The height of a phone stand is set by sliding its arm and locking it with a hand knob. The knob stays in place while the arm slides past under it.

Datum: the arm's two ledges, on which the knob presses.
- The ledges lie 3.4 mm deep in a long recess, 14.8 mm wide at the ledges and 17.4 mm at its mouth.
- Between them runs a slot 8.6 mm wide.
- The knob turns an M4 steel stud that has a hexagon head, 6 mm across flats and 1.5 mm high, and an 8 mm shank. Its nut begins 1.5 mm below the ledges and is 5 mm long. The whole nut should be used.
- Finger torque is 0.2 N m, which gives about 90 N of pull: each newton costs 1.8 N mm in friction on the ledges (0.3, about 6 mm from the axis) and 0.4 N mm in the thread.
- Nothing limits the height above the arm.

100,000 a year, for indoor use.

Two fingers must bring 0.2 N m, and the recess allows little width. So the disc is 16.6 mm across, 0.25 mm clear at each side just below the mouth, and sinks level with the arm. A grip bar 3.1 mm wide stands 6.5 mm above it.

The disc's cone follows the recess down to 14.2 mm at the ledges. There it bears on about 44 mm² beside the slot: 90/44 = 2 MPa, which ABS stands. A low boss, 0.8 mm deep, enters the slot with play.

The knob is injection moulded round the stud. The hexagon takes the torque, and the head lies from 0.5 to 2 mm above the ledges with plastic below and above it. The shank then ends 7.5 mm below the ledges, 1 mm beyond the nut, so every thread of the nut carries.

The bar's root is rounded by 1 mm, because the fingers' torque bends it there.

CAD program (FreeCAD, mm):

```python
"""Knob. Stands on the arm's ledges at z = 0, grip upward."""

import math
import FreeCAD as App
import Part
from FreeCAD import Vector

ARM_BACK = -2.5
LEDGE_W = 14.8
LEDGE_Z = 0.9
SLOT_W = 8.6
KNOB_D, BAR_W, BAR_H, BAR_CORNER = 16.6, 3.1, 6.5, 3
KNOB_THREAD = 4
KNOB_STUD_L = 8
KNOB_HEAD_AF = 6
KNOB_HEAD_H = 1.5
KNOB_STUD_Z = 0.5


def section(points, y=0):
    """A face in the xz plane at the given y."""
    corners = [Vector(x, y, z) for x, z in points]
    return Part.Face(Part.makePolygon(corners + corners[:1]))


def turned(points):
    """A half section (radius, height) revolved about z."""
    return section(points).revolve(Vector(0, 0, 0), Vector(0, 0, 1), 360)


def top_edge(shape):
    return max(shape.Edges, key=lambda e: e.CenterOfMass.z)


def headed_stud(d, length, af, head):
    r = af / 2 / math.cos(math.pi / 6)
    corners = [Vector(r * math.cos(i * math.pi / 3), r * math.sin(i * math.pi / 3), 0) for i in range(6)]
    hexagon = Part.Face(Part.makePolygon(corners + corners[:1])).extrude(Vector(0, 0, -head))
    shank = Part.makeCylinder(d / 2, length)
    shank = shank.makeChamfer(d / 12, [top_edge(shank)])
    return hexagon.fuse(shank)


top = LEDGE_Z - ARM_BACK
knob = turned([(0, -0.8), (SLOT_W / 2 - 0.4, -0.8), (SLOT_W / 2 - 0.3, 0), (LEDGE_W / 2 - 0.3, 0), (KNOB_D / 2, top - 0.4),
               (KNOB_D / 2 - 0.4, top), (0, top)])

across = section([(-BAR_W / 2 - 0.15, top), (-BAR_W / 2, top + BAR_H), (BAR_W / 2, top + BAR_H), (BAR_W / 2 + 0.15, top),
                  (BAR_W, top), (BAR_W, top - 0.2), (-BAR_W, top - 0.2), (-BAR_W, top)], -KNOB_D)
bar = across.extrude(Vector(0, 2 * KNOB_D, 0))
roots = [e for e in bar.Edges
         if abs(e.CenterOfMass.y) < 0.01 and abs(e.CenterOfMass.z - top) < 0.01 and abs(e.CenterOfMass.x) < BAR_W - 0.1]
bar = bar.makeFillet(1, roots)

round_off = turned([(0, top - 0.2), (KNOB_D / 2 - 0.42, top - 0.2), (KNOB_D / 2 - 0.55, top + BAR_H), (0, top + BAR_H)])
round_off = round_off.makeFillet(BAR_CORNER, [top_edge(round_off)])
bar = bar.common(round_off)

stud = headed_stud(KNOB_THREAD, KNOB_STUD_L, KNOB_HEAD_AF, KNOB_HEAD_H)
stud = stud.rotated(Vector(0, 0, 0), Vector(1, 0, 0), 180).translated(Vector(0, 0, KNOB_STUD_Z))

result = knob.fuse(bar).removeSplitter().cut(stud).removeSplitter()
Part.show(result)
```
